This part ends the socket of an above-elbow prosthesis and forms the upper half of its hand-turned friction joint. Measured from the running face toward the socket, the socket's recess is 54.2 mm across and runs from 4.5 to 23.8 mm; five countersunk M4 holes lie at 14.8 mm, 72° apart, the first 28° outward from the front. The face runs on a bronze washer, 42 × 50.4 mm, and a 19 mm bush bore lies 0.4 to 2.2 mm below it. Clamp bands with 20° flanks cross 51 mm diameter at 1.4 mm, and their 46 mm lips reach 4.1 mm. A 4 mm pin, 18.5 mm behind the axis and 2.8 mm past the face, must stop the turn 90° each way. A 7 mm wide harness plug passes through the middle. Expect 1.3 kN of clamping, 56 N m of bending and sweat; five are needed a year.

The joint needs a pilot, a face and a cone that run true to each other, so I turn all three in one chucking from 6061 aluminium. Hard anodising lets them rub on bronze and brass. The pilot is 18.84 mm in the 19 mm bush; the 0.16 mm play allows for the coat and for the bush closing when pressed in.

The neck is 45.6 mm, just clear of the band's lips. Above it the body grows to 54 mm to fill the socket's recess, where it is bonded as well as screwed. Boring it to 45 mm leaves a 4.5 mm wall, which gives the M4 threads more than one diameter of hold.

The stop is a milled arc, 4.4 mm wide and 3.2 mm deep. Its rounded ends meet the pin at 90° each way, and 0.4 mm stays free beyond the pin's tip. A 16 mm bore passes the harness plug.

The model, in CadQuery:

```python
"""Socket collar. z points up the arm toward the socket, x forward, y outward; the running face lies at z = 36.18."""

import math
import cadquery as cq


def polar(r, angle, centre=(0, 0)):
    return centre[0] + r * math.cos(math.radians(angle)), centre[1] + r * math.sin(math.radians(angle))


TURNTABLE_SWING = 90
BAND_LOW = 31.3
BAND_HIGH = 9
FLANGE_D = 51
FLANGE_RIM = 1.8
FLANK = 20
NECK_D = 45.6
PILOT = 1.8
HARNESS_BORE = 16
FRICTION_Z = BAND_LOW + BAND_HIGH / 2
flank = lambda d: FLANGE_RIM + (FLANGE_D - d) / 2 * math.tan(math.radians(FLANK))  # to the cone at that diameter from FRICTION_Z, the middle of the washer's thickness, 0.38 below the running face
THRUST_WASHER, PILOT_BORE, PILOT_PLAY = (42, 50.4, 0.76), 19, 0.16  # the play allows for the coat, and for the bush closing as it is pressed
THRUST_Z = [FRICTION_Z + side * THRUST_WASHER[2] / 2 for side in (-1, 1)]
TURN_STOP_R, TURN_STOP_D, TURN_GROOVE, TURN_GROOVE_DEEP = 18.5, 4, 4.4, 3.6
TURN_GROOVE_ARC = [180 + way * (TURNTABLE_SWING - math.degrees((TURN_GROOVE - TURN_STOP_D) / 2 / TURN_STOP_R)) for way in (-1, 1)]
SOCKET_FOOT, COLLAR_D, COLLAR_TOP, COLLAR_ROOM, COLLAR_FLOOR = BAND_LOW + BAND_HIGH + 0.4, 54, 60, 45, 43
SOCKET_COLLAR = [(HARNESS_BORE, FRICTION_Z - PILOT + 0.2), (PILOT_BORE - PILOT_PLAY, FRICTION_Z - PILOT + 0.2, 0.3), (PILOT_BORE - PILOT_PLAY, THRUST_Z[1]), (FLANGE_D, THRUST_Z[1], 0.3), (FLANGE_D, FRICTION_Z + FLANGE_RIM),
                 (NECK_D, FRICTION_Z + flank(NECK_D)), (NECK_D, SOCKET_FOOT), (COLLAR_D, SOCKET_FOOT), (COLLAR_D, COLLAR_TOP, 0.6), (COLLAR_ROOM, COLLAR_TOP, 0.3), (COLLAR_ROOM, COLLAR_FLOOR), (HARNESS_BORE, COLLAR_FLOOR, 0.5)]
COLLAR_SCREW_D = 4
COLLAR_SCREW_Z = 51
COLLAR_SCREW_ANGLES = range(28, 360, 72)


def corners(profile):
    """Radius and place of each corner of a turned profile, with its chamfers."""
    points, out = [cq.Vector(p[0] / 2, p[1]) for p in profile], []
    for k, (p, given) in enumerate(zip(points, profile)):
        out += [p + (points[(k + way) % len(points)] - p).normalized() * given[2] for way in (-1, 1)] if len(given) > 2 else [p]
    return [(p.x, p.y) for p in out]


collar = cq.Workplane("XZ").polyline(corners(SOCKET_COLLAR)).close().revolve(360, (0, 0, 0), (0, 1, 0))

# groove for the turn stop, with round ends
start, end = TURN_GROOVE_ARC
outer, inner = TURN_STOP_R + TURN_GROOVE / 2, TURN_STOP_R - TURN_GROOVE / 2
groove = (
    cq.Workplane("XY", origin=(0, 0, FRICTION_Z))
    .moveTo(*polar(outer, start))
    .threePointArc(polar(outer, 180), polar(outer, end))
    .threePointArc(polar(TURN_GROOVE / 2, end + 90, polar(TURN_STOP_R, end)), polar(inner, end))
    .threePointArc(polar(inner, 180), polar(inner, start))
    .threePointArc(polar(TURN_GROOVE / 2, start - 90, polar(TURN_STOP_R, start)), polar(outer, start))
    .close()
    .extrude(TURN_GROOVE_DEEP)
)
collar = collar.cut(groove)

# tapped holes through the collar's wall
for a in COLLAR_SCREW_ANGLES:
    mouth = cq.Plane(origin=(*polar(COLLAR_D / 2, a), COLLAR_SCREW_Z), xDir=(0, 0, 1), normal=(*polar(-1, a), 0))
    collar = collar.cut(cq.Workplane(mouth).circle(COLLAR_SCREW_D / 2).extrude((COLLAR_D - COLLAR_ROOM) / 2 + 0.2))

result = collar
```
